A drone's gimbal comes off by hand. You have the half that stays on the aircraft. Datum: the face where the gimbal's head seats, z up, mm.

A damper plate lies at z = 8, with four M3 screws on a 10 radius at 45°. The head has a 23.6 mm recess; a contact plate lies 1.5 below its rim and may be touched only by sprung pins. A knurled ring, threaded M36 x 1 onto the head, draws it up; the ring's lip is 3 thick with a 28.25 bore, and must turn freely but not shake loose.

A 12 mm contact block goes through the middle, with a 3 mm lug 6 mm off centre at 90°, 4 deep from the top. A 2.5 mm key pin stands 7 mm out of the face at radius 13.8, -55°.

The gimbal weighs 0.8 kg, three times that in a hard landing; pan torque is 0.11 N m. 200 a year.

Everything here centres on one axis, so I turn it from 6061-T6 and add the holes afterwards.

A 33 mm flange, 4.5 mm thick, gives the head a flat seat and passes through the ring's thread. The ring's lip pulls on its upper side. The load is small, 24 N in a hard landing; the wide flange is there to keep the gimbal from rocking.

A 23.55 mm pilot centres the head. It is 1.2 mm long and so ends 0.3 mm above the contact plate, which leaves seating to the flange alone.

Above the flange the neck is 28 mm. A groove with a 26.5 mm root holds an O-ring of 1 mm cord, squeezed 12 % in the lip's bore, which gives the ring enough drag to stay put.

The key pin is pressed into the flange and takes the pan torque, 8 N at its radius. A keyway for the lug fixes the contact block's angle.

The part in build123d (millimetres):

```python
"""Release base."""

import math
from build123d import *

RELEASE_SCREW_R, RELEASE_NECK_D, RELEASE_FLANGE_D, RELEASE_BORE = 10, 28, 33, 12
RELEASE_NECK, RELEASE_H, RELEASE_PILOT, RELEASE_SEAT_D = 3.5, 8, 1.2, 23.6
RING_LIP = 3
RING_SEAL_ROOT = 26.5
RING_SEAL_W = 1.3
RELEASE_PIN_D, RELEASE_PIN_LENGTH, RELEASE_PIN_OUT, RELEASE_PIN_R = 2.5, 10, 7, 13.8
INDEX_ANGLE = -55
LUG_D = 3
LUG_DEPTH = 4
UP = (0, 0, 1)
DOWN = (0, 0, -1)


def polar(radius, angles):
    return [(radius * math.cos(math.radians(a)), radius * math.sin(math.radians(a))) for a in angles]


def diagonals(radius):
    return polar(radius, (45, 135, 225, 315))


def turned(outside, inside=(), plane=Plane.XZ):
    """The half section of a turned piece. Both lists hold (diameter, length) in rising length."""
    inside = inside or [(0, outside[0][1]), (0, outside[-1][1])]
    with BuildSketch(plane) as half:
        Polygon(*[(d / 2, t) for d, t in [*outside, *inside[::-1]]], align=None)
    return half.sketch


def ring_groove(at, width, root, plane=Plane.XZ):
    """The half section of a groove round a turned piece."""
    edges = (at - width / 2, at + width / 2)
    return turned([(root + 6, t) for t in edges], [(root, t) for t in edges], plane)


def rod(d, start, way, length):
    return Solid.make_cylinder(d / 2, length, Plane(start, z_dir=way))


RELEASE_OUTSIDE = [(RELEASE_SEAT_D - 0.7, -RELEASE_PILOT), (RELEASE_SEAT_D - 0.05, 0.3 - RELEASE_PILOT), (RELEASE_SEAT_D - 0.05, 0), (RELEASE_FLANGE_D, 0), (RELEASE_FLANGE_D, RELEASE_H - RELEASE_NECK - 0.5),
                   (RELEASE_FLANGE_D - 1, RELEASE_H - RELEASE_NECK), (RELEASE_NECK_D, RELEASE_H - RELEASE_NECK), (RELEASE_NECK_D, RELEASE_H - 0.4), (RELEASE_NECK_D - 0.8, RELEASE_H)]
RELEASE_INSIDE = [(RELEASE_BORE, -RELEASE_PILOT), (RELEASE_BORE, RELEASE_H)]
RING_SEAL_AT = RELEASE_H - RELEASE_NECK + RING_LIP / 2
RELEASE_PIN = polar(RELEASE_PIN_R, [INDEX_ANGLE])[0]
BASE_LUG = (0, RELEASE_BORE / 2)


def lug_way(lug, z):
    """The keyway that reaches from the axis to a connector's lug."""
    with BuildSketch(Plane.XY.offset(z)) as keyway:
        SlotCenterPoint((lug[0] / 2, lug[1] / 2), lug, LUG_D)
    return keyway.sketch


with BuildPart() as base:
    revolve(turned(RELEASE_OUTSIDE, RELEASE_INSIDE), Axis.Z)
    revolve(ring_groove(RING_SEAL_AT, RING_SEAL_W, RING_SEAL_ROOT), Axis.Z, mode=Mode.SUBTRACT)
    extrude(lug_way(BASE_LUG, RELEASE_H), LUG_DEPTH, dir=DOWN, mode=Mode.SUBTRACT)
    add([rod(3, (x, y, RELEASE_H), DOWN, 7.5) for x, y in diagonals(RELEASE_SCREW_R)], mode=Mode.SUBTRACT)
    add(rod(RELEASE_PIN_D - 0.02, (*RELEASE_PIN, 0), UP, RELEASE_PIN_LENGTH - RELEASE_PIN_OUT + 0.5), mode=Mode.SUBTRACT)

result = base.part
```
